Two welded stands carry a roller conveyor for 30 kg cartons, and near the floor they need a member between them that keeps them upright and at their distance. At each end it is welded to the middle of an upright plate, 150 mm wide and 46 mm high; the plates' facing sides are 925 mm apart. Each plate is bolted to its stand by M8 bolts 55 mm to each side of the centre, with nuts on this part's side, and has a 9 mm hole in its centre. People will step on it, so allow 1,000 N at mid-span. The assembly is coated after welding. One per conveyor, 100 a year.

A person's foot is the worst load. Taken as simply supported, the bending moment is 1,000 × 925 / 4 = 231,000 Nmm.

I use square box tube, 38.1 × 38.1 × 2.5 mm, in S235. Its section modulus is about 3,700 mm³, so the stress is about 60 N/mm², a quarter of yield. A closed section also resists twist when one stand stands on uneven floor.

The 38.1 mm side leaves 4 mm of plate above and below for the weld. Its flanks are 19 mm from the centre, so the nuts at 55 mm can be reached with a spanner. The 33 mm bore opens onto the 9 mm hole in each plate, which lets air out during welding and coating.

The part itself is just a straight length, 925.2 mm, sawn square. It has no holes: every bolt goes through the end plates.

The model, in CadQuery:

```python
"""Tie."""

import cadquery as cq

LEG_X = (-1916, -940)
RUNG_W = 38.1
RUNG_WALL = 2.5
RUNG_TIE_T = 6.35


def tube_along_z(w, h, wall, length):
    outer = cq.Workplane("XY").box(w, h, length).edges("|Z").fillet(2 * wall)
    inner = cq.Workplane("XY").box(w - 2 * wall, h - 2 * wall, length).edges("|Z").fillet(wall)
    return outer.cut(inner)


RUNG_TIE_L = LEG_X[1] - LEG_X[0] - RUNG_W - 2 * RUNG_TIE_T


def make_tie():
    return tube_along_z(RUNG_W, RUNG_W, RUNG_WALL, RUNG_TIE_L)


result = make_tie()
```
